A drone's drop-in liquid tank rests by its shoulder on four supports, one near each corner, and is lifted out by hand. Each support stands on a 25 mm wide rail with two M5 threads, 30 mm apart; their midpoint is the datum, 17 mm from the rail's outer edge. The shoulder's flat underside lies 32 mm above the rail, ends 7 mm outward of the datum, and runs into the tank's side wall below, 18 mm inward of the datum, in a blend of 7 mm radius. Below it, the tank's corner is an upright face at 45° to the rail, its plane passing 28 mm from the datum on the inner side, turned left at two corners and right at the others. Tank and liquid weigh 52 kg, and a landing pushes them sideways with 0.4 g. The supports get wet with chemicals. 4,000 a year, preferably all alike.

One shape can serve all four corners if it is symmetrical. The seat is a cup 60 mm long, with a nose toward the tank whose two flanks both stand at 45°. Whichever flank faces the tank's corner stops about 1 mm from it, so the tank drops in freely but cannot wander.

The rim and two ribs carry the shoulder at 32 mm. The rim's outer wall stands beyond the shoulder's flat, so the ribs bear most of the load. The still load is 52 × 9.81 / 4 = 128 N a seat, so wide support matters more than strength. One rib across the middle and one along the rail's inner edge, each 2.8 mm thick at the foot and 2.3 mm at the top, widen the bed. The nose dips 10 mm below the rim to clear the blend under the tank's shoulder.

Glass-filled nylon stands the wet and is kinder to a plastic tank than metal edges. The cup is moulded open side up, with 3 mm walls, a 4 mm floor and 0.75° of draft, 0.5° on the ribs, so no slides are needed. Two 5.5 mm holes take the M5 screws.

Without drains, spray that runs down the tank would gather in the cup's four pockets, some 37 ml in all, round the screws and close to the hands that lift the tank out. So the nose's floor has a 5 mm hole on each side of the middle rib, 5.5 mm clear of the rail, and the rib along the rail has a gap on each side, open from its top down to the floor, so that the outer pockets empty through the nose. The gaps widen from 5 mm at the floor to 5.5 mm at the top, and so need no slides either. They take 11 mm out of the rib's 54 mm but leave its ends, so the bed stays as wide.

The model, in build123d:

```python
"""Tank seat. A ribbed cup, open to the top. The tank's shoulder rests on its ribs and rim, and its nose, which dips under the shoulder's blend, holds the tank's corner."""

import math
from build123d import *

FRAME_SIDE = 207
BOX_W = 25
FRAME_IN = FRAME_SIDE - BOX_W
TOP_ROW = 190  # the screws' row, measured like the rail's two edges from the aircraft's middle; in this model it lies at y = 0, and +y points outward
SEAT_H = 32
SEAT_L = 60
SEAT_NOSE = 22
SEAT_DIP = 10
SEAT_BOLT = 15
DRAIN_X, DRAIN_D = 8, 5  # the drains' distance from the cup's middle, and their width
CLEAR = {3: 3.4, 4: 4.5, 5: 5.5, 6: 6.6, 8: 8.4}
BOTH = (1, -1)


def tan(a):
    return math.tan(math.radians(a))


def outline(corners):
    """A face from corners (x, y) or (x, y, radius). A radius shrinks if its sides are too short for it."""
    points, radii = [Vector(c[:2]) for c in corners], [c[2] if len(c) > 2 else 0 for c in corners]
    runs = [points[k] - points[k - 1] for k in range(len(points))]
    turns = [tan(a.get_angle(b) / 2) for a, b in zip(runs, runs[1:] + runs[:1])]
    wanted = [r * t for r, t in zip(radii, turns)]
    room = [min(1, 0.96 * run.length / (wanted[k] + wanted[k - 1] + 1e-9)) for k, run in enumerate(runs)]
    arcs = []
    for k, point in enumerate(points):
        after = (k + 1) % len(points)
        cut = wanted[k] * min(room[k], room[after])
        arcs.append((point - runs[k].normalized() * cut, runs[k], point + runs[after].normalized() * cut))
    edges = []
    for k, (start, heading, end) in enumerate(arcs):
        edges.append(Edge.make_line(arcs[k - 1][2], start))
        if (end - start).length > 1e-6:
            edges.append(Edge.make_tangent_arc(start, heading, end))
    face = Face(Wire(edges))
    return face if face.normal_at().Z > 0 else -face


def oblong(x0, x1, y0, y1, r=0):
    return outline([(x0, y0, r), (x1, y0, r), (x1, y1, r), (x0, y1, r)])


def drafted(face, plane, length, draft):
    """A prism on the plane that narrows by its draft, or widens if that is negative."""
    if draft < 0:
        far = Face(face.outer_wire().offset_2d(abs(length) * tan(-draft), Kind.INTERSECTION))
        return drafted(far if far.normal_at().Z > 0 else -far, plane.offset(length), -length, -draft)
    return Solid.extrude_taper(plane * (face if length > 0 else -face), plane.z_dir * length, draft)


def seat_plan(inset=0):
    half, back, knee = SEAT_L / 2 - inset, FRAME_SIDE - TOP_ROW - inset, FRAME_IN - TOP_ROW + inset * tan(22.5)
    nose, tip = FRAME_IN - SEAT_NOSE - TOP_ROW + inset, SEAT_L / 2 - SEAT_NOSE - inset * tan(22.5)
    r = 6 - inset
    return outline([(half, back, r), (-half, back, r), (-half, knee, r), (-tip, nose, r), (tip, nose, r), (half, knee, r)])


knee = FRAME_IN - TOP_ROW
dip = outline([(knee, SEAT_H), (knee - SEAT_DIP, SEAT_H - SEAT_DIP, 4), (knee - 2 * SEAT_NOSE, SEAT_H - SEAT_DIP), (knee - 2 * SEAT_NOSE, SEAT_H)])
with BuildPart() as cup:
    add(drafted(seat_plan(), Plane.XY, SEAT_H, 0.75))
    add(drafted(seat_plan(3), Plane.XY.offset(SEAT_H), 4 - SEAT_H, 0.75), mode=Mode.SUBTRACT)
    add(drafted(oblong(-1.4, 1.4, knee - SEAT_NOSE + 1.5, FRAME_SIDE - TOP_ROW - 1.5), Plane.XY.offset(3), SEAT_H - 3, 0.5))
    add(drafted(oblong(1.5 - SEAT_L / 2, SEAT_L / 2 - 1.5, knee, knee + 2.8), Plane.XY.offset(3), SEAT_H - 3, 0.5))  # a cross rib widens the shoulder's bed
    for s in BOTH:  # gaps in the cross rib, through which the outer pockets drain into the nose
        add(drafted(oblong(s * DRAIN_X - DRAIN_D / 2, s * DRAIN_X + DRAIN_D / 2, knee - 1, knee + 4), Plane.XY.offset(4), SEAT_H - 4, -0.5), mode=Mode.SUBTRACT)
    add(Solid.extrude(Plane.YZ.offset(-SEAT_L) * dip, (2 * SEAT_L, 0, 0)), mode=Mode.SUBTRACT)
    with Locations([(s * SEAT_BOLT, 0) for s in BOTH]):
        Hole(CLEAR[5] / 2)
    with Locations([(s * DRAIN_X, knee - 8) for s in BOTH]):  # drains in the nose's floor, clear of the rail
        Hole(DRAIN_D / 2)

result = cup.part
```
